In a single-use Luer check valve, this loose part must let water pass freely one way and seal against 207 kPa the other way, with no preload. It closes on a raised ring 3.3 mm across with a flat land 0.12 mm wide, round a 1.8 mm port; a floor inside the ring lies 0.15 mm below the crest. Taking the crest as datum, four stops stand 1.1 mm above it, and crest and stops each vary by ±0.05 mm. Travel must stay between 0.15 and 0.45 mm. Six round guide ribs of 0.4 mm radius, centred on a 5.1 mm circle, keep the part in place. It meets water, saline and aqueous drugs at 5 to 40 °C, is sterilised by ethylene oxide or gamma rays, and is dropped in by machine, 1,000,000 times a year.

A plain round disc does the job and works either way up, so the machine needn't sort it. I cut it from cured medical silicone strip of 50 to 60 Shore A, soft enough to seal on a narrow land.

Thickness sets the travel: 1.1 − 0.8 = 0.3 mm. With the strip held to ±0.05 mm, and the same on crest and stops, travel stays within 0.15 to 0.45 mm.

The ribs leave 4.3 mm between them. At 4.0 ± 0.1 mm across, the largest disc keeps 0.1 mm a side and moves freely. The smallest can shift 0.24 mm between two ribs and still reaches 1.71 mm from the axis, past the ring's 1.65 mm.

Over the port, 207 kPa shears the rubber at 0.207 × 0.9 / (2 × 0.8) = 0.12 MPa, so it is not pushed through.

The model, in build123d:

```python
"""Disc."""

from build123d import *

DISC_D, DISC_T = 4.0, 0.8

with BuildPart() as disc:
    with BuildSketch():
        Circle(DISC_D / 2)
    extrude(amount=DISC_T)

result = disc.part
```
